The left arm of a toy robot is a hollow shell split into front and back, and this is the front half. Datum is the shoulder axis, with x measured outward from the robot's middle. The arm turns with a hub on that axis: a hexagon 12 mm across flats from x = 51.5 to 62, with a 17 mm flange from x = 53.7 to 55.3. Within 27 mm of that axis a launcher swings past at x = 51.2; further out its barrel reaches x = 62. The forearm hangs at x = 84 and ends 77.5 mm below the axis, where it must hold a claw by a 14 x 10 mm neck with an 18 x 15 mm flange above it. A child may pull the arm outward with 90 N or twist it until the hub slips. It should look armoured, in one colour. 100,000 a year.

Both the hub and the claw have flanges, so the two halves can simply close round them. I mould the shell in white ABS with 1.7 mm walls, drawn forward from the seam, which has a rebate for the other half's lip.

The end wall stands inboard of the hub's flange and carries the pull: 90 N on about 100 mm² of ring, shared by both halves, presses with only 0.9 MPa, but the wall also bends. A whole disc of its size, 51 mm across, 1.7 mm thick and held at its rim, would reach 24 MPa round the hub's hole if the flange bears at its edge and 34 MPa if it bears at the hole, and the seam that splits the wall adds to that. ABS yields near 40 MPa, so alone the end wall would have no sure margin. A 1.2 mm web therefore joins it to each of the two posts beside the hub, from 3.2 mm in front of the seam to the front of the shell. The wall leans 1° for draft, so the flange meets it first in front of the hub, where these two would leave it 21 mm to span. A third web there, from 9 mm in front of the seam, joins it to a cross rib at x = 59.5. Each quarter of the pull, 22.5 N, now falls between two webs whose ends are 11.4 mm apart. Even a strip of wall 6 mm wide that merely rests on them sees 22.5 x 11.4 / 4 = 64 N mm, which is 22 MPa. The back half carries as much, so I ask its designer for three 1.2 mm webs too: two from its end wall to its screw tubes, starting at the seam, and one to its cross rib, starting 9 mm behind the seam. Half a hexagon is cut in the end wall. The cross rib stops 3.2 mm short of the seam, clear of the other half's screw tubes, and holds the front 2.8 mm of the hexagon, so twisting is resisted at two places along the hub.

Three posts take 2.3 mm screws from the back. Two stand 11 mm above and below the hub's axis, close to the load, and one is in the forearm. At the wrist a 2.1 mm floor closes under the claw's flange. Raised panels of 0.5 and 1.4 mm make the armour.

The model, in CadQuery:

```python
"""Left arm front."""

import cadquery as cq
from math import copysign, cos, hypot, pi, radians, sin, sqrt, tan

WALL, DRAFT, RIB_DRAFT, RIB = 1.7, 1, 0.6, 1.5
LIP, LIP_PLAY = 0.8, 0.1  # the step that locates two halves
LOFT_STEPS = 24
PILOT, POST, BORE_DEPTH = 1.85, 4.6, 15  # screw holes and their bosses
FOREARM_X = 84
SHOULDER = ("x", (51.7, -27, 27, 27, 27, 2), (57, -28.5, 28, 27.5, 27.5, 2.05), (61, -26.5, 28.5, 26.5, 26.5, 2.1), (64.5, -22.5, 28.3, 24.5, 25, 2.1),
            (69, -19.5, 26, 21.5, 22, 2.1), (73, -11, 22.5, 16.5, 16.5, 2.1), (76, -4, 17.5, 10, 10, 2))
UPPER_ARM = ("z", (-40, 76, 95, 9.5, 10, 2.1), (-31, 74.5, 95, 10, 11, 2.1), (-23, 70, 92.3, 10.3, 12, 2.1), (-12, 63, 87.3, 11, 13, 2.1), (0, 59, 80, 11, 12, 2.1), (8, 59, 73, 8, 8, 2.1))
FOREARM = ("z", *((z, FOREARM_X - r, FOREARM_X + r, r, r, 2.1) for z, r in ((-73.5, 15.5), (-69, 18.8), (-63, 20.8), (-53, 21.8), (-44, 20), (-37, 16.8), (-33.5, 13.5))))
PAULDRON = [(53, 12.5), (58, 12, 3), (63, 4, 3), (68.5, 1.5, 3), (73, 9, 5), (80, 12), (80, 35), (53, 35)]
HUB_X = 51.5
HUB_D = 12
HUB_L = 4
SADDLE_X = 59.5
WEB, WEB_AHEAD = 1.2, 9  # webs that stiffen the end wall; the middle one starts 0.5 clear of the hub's flange
ARM_SCREWS, ARM_MEET = [(SADDLE_X, 11), (SADDLE_X, -11), (FOREARM_X + 10.5, -55)], -3
KNOB_Z, WRIST_Z, NOSE_D = -53, -77.5, 26
SHOULDER_PLATE = [(53, 15), (70, 15), (72.5, 3, 6), (59, -27), (59, -32), (53, -32)]
FOREARM_BAND = [(-25, -34.5), (-25, -40), (-10, -40), (-7.5, -43.5), (7.5, -43.5), (10, -40), (25, -40), (25, -34.5)]
CLAW_NECK = (14, 10)


def outline(sketch, points):
    """A polygon on a workplane; a third number gives a corner a radius. The first corner is sharp."""
    sketch = sketch.moveTo(*points[0][:2])
    for before, (u, v, *own), after in zip(points, points[1:], points[2:] + points[:1]):
        if own:
            r, corner = own[0], cq.Vector(u, v)
            back = (cq.Vector(*before[:2]) - corner).normalized()
            ahead = (cq.Vector(*after[:2]) - corner).normalized()
            half = back.getAngle(ahead) / 2
            start, end = corner + back * (r / tan(half)), corner + ahead * (r / tan(half))
            middle = corner + (back + ahead).normalized() * (r / sin(half) - r)
            sketch = sketch.lineTo(start.x, start.y).threePointArc((middle.x, middle.y), (end.x, end.y))
        else:
            sketch = sketch.lineTo(u, v)
    return sketch.close()


def inset(points, by):
    """The polygon with its sides moved inward; its rounds keep their centres."""
    turn = by * copysign(1, sum(a[0] * b[1] - a[1] * b[0] for a, b in zip(points, points[1:] + points[:1])))
    moved = []
    for a, (u, v, *own), b in zip(points[-1:] + points[:-1], points, points[1:] + points[:1]):
        p, q = cq.Vector(u - a[0], v - a[1]).normalized(), cq.Vector(b[0] - u, b[1] - v).normalized()
        k, bend = 1 + p.dot(q), copysign(1, p.x * q.y - p.y * q.x)
        moved.append((u - turn * (p.y + q.y) / k, v + turn * (p.x + q.x) / k, *(r - turn * bend for r in own)))
    return moved


def prism(points, start, end, taper):
    """An outline in (x, z) drawn from start to end along y; it narrows by taper degrees on the way."""
    far = inset(points, abs(end - start) * tan(radians(taper)))
    wires = [outline(cq.Workplane("XZ", origin=(0, y, 0)), p).val() for y, p in ((start, points), (end, far))]
    return cq.Workplane(obj=cq.Solid.makeLoft(wires, True))


def rod(at, start, end, d, taper):
    """A round of diameter d at start, drawn toward -y; it narrows by taper degrees a side toward end."""
    length = start - end
    return cq.Solid.makeCone(d / 2, d / 2 - length * tan(radians(taper)), length, cq.Vector(at[0], start, at[1]), cq.Vector(0, -1, 0))


def rib(x0, x1, z0, z1, tip, root):
    """A rib with the given rectangle at its tip, thicker toward its root."""
    return prism([(x0, z0), (x1, z0), (x1, z1), (x0, z1)], tip, root, -RIB_DRAFT)


def turned(profile, origin, axis):
    """The front half of a body of revolution from (along, radius[, corner radius]) points."""
    return outline(cq.Workplane(cq.Plane(origin, axis, (0, -1, 0))), profile).revolve(180, (0, 0, 0), (1, 0, 0))


def totals(steps):
    """Running sums, from zero."""
    out = [0]
    for step in steps:
        out.append(out[-1] + step)
    return out


def eased(rows, s):
    """The row at s, on curves that pass through the given rows and never overshoot them."""
    k = min(max(sum(r[0] <= s for r in rows) - 1, 0), len(rows) - 2)
    h = rows[k + 1][0] - rows[k][0]
    t, out = min(max((s - rows[k][0]) / h, 0), 1), []
    for i in range(1, len(rows[0])):
        rate = [(rows[j + 1][i] - rows[j][i]) / (rows[j + 1][0] - rows[j][0]) for j in (max(k - 1, 0), k, min(k + 1, len(rows) - 2))]
        p, q = (2 * a * b / (a + b) if a * b > 0 else 0 for a, b in zip(rate, rate[1:]))
        out.append((1 + 2 * t) * (1 - t) ** 2 * rows[k][i] + t * (1 - t) ** 2 * h * p + t * t * (3 - 2 * t) * rows[k + 1][i] + t * t * (t - 1) * h * q)
    return out


def stations(rows, depth):
    """Evenly spaced rows of the surface that lies depth under the skin (over it, if negative)."""
    first, last, fine = rows[0][0] + depth, rows[-1][0] - depth, []
    for k in range(121):
        s = first + (last - first) * (1 - cos(k * pi / 120)) / 2
        ball = [(eased(rows, s + depth * cos(j * pi / 16)), depth * sin(j * pi / 16)) for j in range(17)]
        ball = [(r, d) for j, (r, d) in enumerate(ball) if rows[0][0] - 1e-6 <= s + depth * cos(j * pi / 16) <= rows[-1][0] + 1e-6]
        pick = min if depth > 0 else max
        low, *rest = (pick(way * r[i] - d for r, d in ball) for i, way in enumerate((-1, 1, 1, 1)))
        middle = (rest[0] - low) / 2
        fine.append((s, min(-low, middle - 0.6), max(rest[0], middle + 0.6), max(rest[1], 0.6), max(rest[2], 0.6), eased(rows, s)[4]))
    run = totals(hypot(b[0] - a[0], max(abs(v - u) for u, v in zip(a[1:5], b[1:5]))) for a, b in zip(fine, fine[1:]))
    curve = [(at, *row) for at, row in zip(run, fine)]
    return [eased(curve, run[-1] * k / LOFT_STEPS) for k in range(LOFT_STEPS + 1)]


def body(form, depth=0, past=0):
    """The front half of a sculpted form, depth under its skin, reaching past the parting. Its sides and ends have draft."""
    along, rows = form[0], stations(form[1:], depth)
    slope, sections = tan(radians(DRAFT)), []

    def place(s, u, y):
        return cq.Vector(s, y, u) if along == "x" else cq.Vector(u, y, s)

    for k, (s, a0, a1, height, _, n) in enumerate(rows):
        high, half, tilt = height + past, (a1 - a0) / 2, slope * (1 - 2 * k / (len(rows) - 1))
        lean, fine = min(slope * high, 0.3 * half), []
        for j in range(201):
            c, rise = cos(j * pi / 200), sin(j * pi / 200) ** (2 / n) if 0 < j < 200 else 0
            fine.append(((half - lean * rise) * copysign(abs(c) ** (2 / n), c), high * rise))
        run = totals(sqrt((b[0] - a[0]) ** 2 / half + (b[1] - a[1]) ** 2 / high) for a, b in zip(fine, fine[1:]))
        curve = [(at, *p) for at, p in zip(run, fine)]
        even = [eased(curve, run[-1] * j / 10) for j in range(11)]
        points = [place(s + tilt * (v - past), a0 + half + u, past - v) for u, v in even]
        ends = [place(tilt * way, -lean / high, -way) * even[1][1] for way in (1, -1)]
        arch = cq.Edge.makeSpline(points, ends, parameters=list(range(11)), scale=False)
        sections.append(cq.Wire.assembleEdges([arch, cq.Edge.makeLine(points[-1], points[0])]))
    skin = cq.Workplane(obj=cq.Solid.makeLoft(sections)).faces("%BSPLINE").faces("<Y").val()
    edges = sorted(skin.Edges(), key=lambda e: -e.positionAt(0.5).y)
    rims, arches = edges[:2], edges[2:]
    chords = [cq.Edge.makeLine(e.startPoint(), e.endPoint()) for e in arches]
    flats = [cq.Face.makeFromWires(cq.Wire.assembleEdges(loop)) for loop in ([arches[0], chords[0]], [arches[1], chords[1]], [*rims, *chords])]
    return cq.Workplane(obj=cq.Solid.makeSolid(cq.Shell.makeShell([skin, *flats])).fix())


def pad(form, height, points):
    """A panel that stands proud of a form's skin inside an outline."""
    return body(form, -height).intersect(prism(points, 1, -40, RIB_DRAFT))


def rim(form, depth, height):
    """The form's outline in the parting, depth inside the skin, drawn into this half."""
    floor = body(form, depth).faces(">Y").val()
    return cq.Solid.extrudeLinear(floor, cq.Vector(0, -height, 0))


def screw_boss(at):
    """The drafted post that takes a screw's thread, with a drafted bore and a lead-in."""
    bore = PILOT + 0.05
    return (
        cq.Workplane(obj=rod(at, ARM_MEET, -45, POST, -RIB_DRAFT))
        .cut(rod(at, ARM_MEET, ARM_MEET - BORE_DEPTH, bore, RIB_DRAFT))
        .cut(rod(at, ARM_MEET, ARM_MEET - 0.4, bore + 0.4, 40))
    )


def arm_form(depth=0, past=0):
    """Shoulder, upper arm, and the forearm with its two knobs."""
    knob = [(14, 0), (14, 7.4 - depth), (24.8 - depth, 6.4 - depth, 2.4 - depth), (25.8 - depth, 0)]
    form = body(SHOULDER, depth, past).union(body(UPPER_ARM, depth, past)).union(body(FOREARM, depth, past))
    for way in (1, -1):
        form = form.union(turned([(FOREARM_X + way * x, *rest) for x, *rest in knob], (0, past, KNOB_Z), (1, 0, 0)))
    return form


def hub_seat(across, start, end):
    """A hexagonal seat of the friction hub, with a corner on +z."""
    return cq.Workplane(cq.Plane((start, 0, 0), (0, 0, 1), (1, 0, 0))).polygon(6, 2 * across / sqrt(3)).extrude(end - start)


shell = (
    arm_form()
    .union(pad(SHOULDER, 1.4, PAULDRON))
    .union(pad(SHOULDER, 0.5, SHOULDER_PLATE))
    .union(pad(FOREARM, 0.5, [(FOREARM_X + x, z) for x, z in FOREARM_BAND]))
    .union(turned([(-36, 0), (-36, 12.8), (-31, 12.4, 1), (-30.4, 0)], (FOREARM_X + 0.5, 0, 0), (0, 0, 1)))  # collar of the elbow
)

# rebate for the other half's lip, then the hollow
for limb in (SHOULDER, UPPER_ARM, FOREARM):
    shell = shell.cut(rim(limb, (WALL - LIP_PLAY) / 2, LIP + LIP_PLAY))
shell = shell.cut(arm_form(WALL, LIP + 0.5))

# bosses and ribs, ended in the middle of the wall
fittings = rib(SADDLE_X - RIB / 2, SADDLE_X + RIB / 2, -9.5, 9.5, ARM_MEET - 0.2, -40)
for _, z in ARM_SCREWS[:2]:
    fittings = fittings.union(rib(HUB_X, SADDLE_X - 1.4, z - WEB / 2, z + WEB / 2, ARM_MEET - 0.2, -40))  # to the posts, short of their bores
fittings = fittings.union(rib(HUB_X, SADDLE_X, -WEB / 2, WEB / 2, -WEB_AHEAD, -40))  # to the saddle
for at in ARM_SCREWS:
    fittings = fittings.union(screw_boss(at))
shell = shell.union(fittings.intersect(arm_form(WALL / 2)))

cuff = [(-72.7, 15.6), (-73.8, 16.4, 1), (-77, 16.4, 1.5), (WRIST_Z, 12)]
shell = shell.union(turned([(cuff[0][0], 0), *cuff, (cuff[-1][0] - 0.5, 0)], (FOREARM_X, 0, 0), (0, 0, 1)))

# openings on the seam: the seats of the friction hub, and the wrist
wide, deep = CLAW_NECK
neck = rib(FOREARM_X - wide / 2 - 0.05, FOREARM_X + wide / 2 + 0.05, -81, -72, -(deep / 2 + 0.1), 1)
wrist = (
    cq.Workplane("XY", origin=(FOREARM_X, 0, -84))
    .circle(NOSE_D / 2)
    .extrude(15)
    .intersect(rib(60, 110, WRIST_Z + 2.1, -60, -15, 1))
)
shell = (
    shell.cut(hub_seat(HUB_D + 0.1, HUB_X - 2, HUB_X + HUB_L))
    .cut(hub_seat(HUB_D, SADDLE_X - 3, SADDLE_X + 3))
    .cut(neck)
    .cut(wrist)
)

result = shell
```
